At the elbow of a desktop robot arm a 6 mm steel pin, ground 0.01 mm under size, passes through both forearm plates, and this part seats it in each plate. The plate is 3 mm thick with an 8 mm bore; on its outer side a ball bearing's inner ring, 9.9 mm across at the back, stands 0.5 mm away, and on its inner side a bearing or the pin's shoulder must be kept 0.5 mm off the plate. There must be no loose spacers, the pin must push in by hand and not rattle, and the whole elbow may float 0.1 mm sideways. Two go into each arm, 800 a year.

Carrying the pin and spacing its neighbours can be one job, so the bush gets a flange and a little extra length. It is turned from free-cutting brass, quick to make in hundreds and kind to a ground pin.

The body is 8.03 mm across for a press fit in the 8 mm bore. It is 3.5 mm long, so it stands 0.5 mm out on the inner side and keeps the neighbour there off the plate. The flange on the outer side is 0.45 mm thick, which leaves 0.05 mm to the bearing, half of the elbow's float. At 9.5 mm across, it touches the inner ring's back only.

Pressing in squeezes the bore, so I ream it to 6.02 mm beforehand and let it close to a push fit. A 0.3 mm chamfer at the plain end leads it into the plate.

The part in FreeCAD (millimetres):

```python
"""Elbow bush. Its flange seats on z = 0."""

import FreeCAD as App
import Part
from FreeCAD import Vector

PLATE = 3  # thickness of the forearm plate
EDGE = 0.3  # edge break and lead-in
F626 = (6, 19, 6, 22, 1.5)
UPPER_GAP = 30
FORE_GAP = 20
PIN_D = 6
PIN_FLOAT = 0.1
BUSH_D, BUSH_PRESS, BUSH_FLANGE, BUSH_LENGTH = 8, 0.03, 9.5, 3.5
BUSH_BORE = PIN_D + 0.02  # as reamed; pressing the bush in closes it to a push fit on the pin
BUSH_FLANGE_T = (UPPER_GAP - FORE_GAP - PIN_FLOAT) / 2 - PLATE - F626[4]

base = Vector(0, 0, -BUSH_FLANGE_T)
bush = Part.makeCylinder((BUSH_D + BUSH_PRESS) / 2, BUSH_LENGTH)
bush = bush.fuse(Part.makeCylinder(BUSH_FLANGE / 2, BUSH_FLANGE_T, base))
bush = bush.cut(Part.makeCylinder(BUSH_BORE / 2, BUSH_FLANGE_T + BUSH_LENGTH, base))
bush = bush.removeSplitter()
top_edges = [e for e in bush.Edges if abs(e.CenterOfMass.z - BUSH_LENGTH) < 0.001]
bush = bush.makeChamfer(EDGE, top_edges)

result = bush
Part.show(result)
```
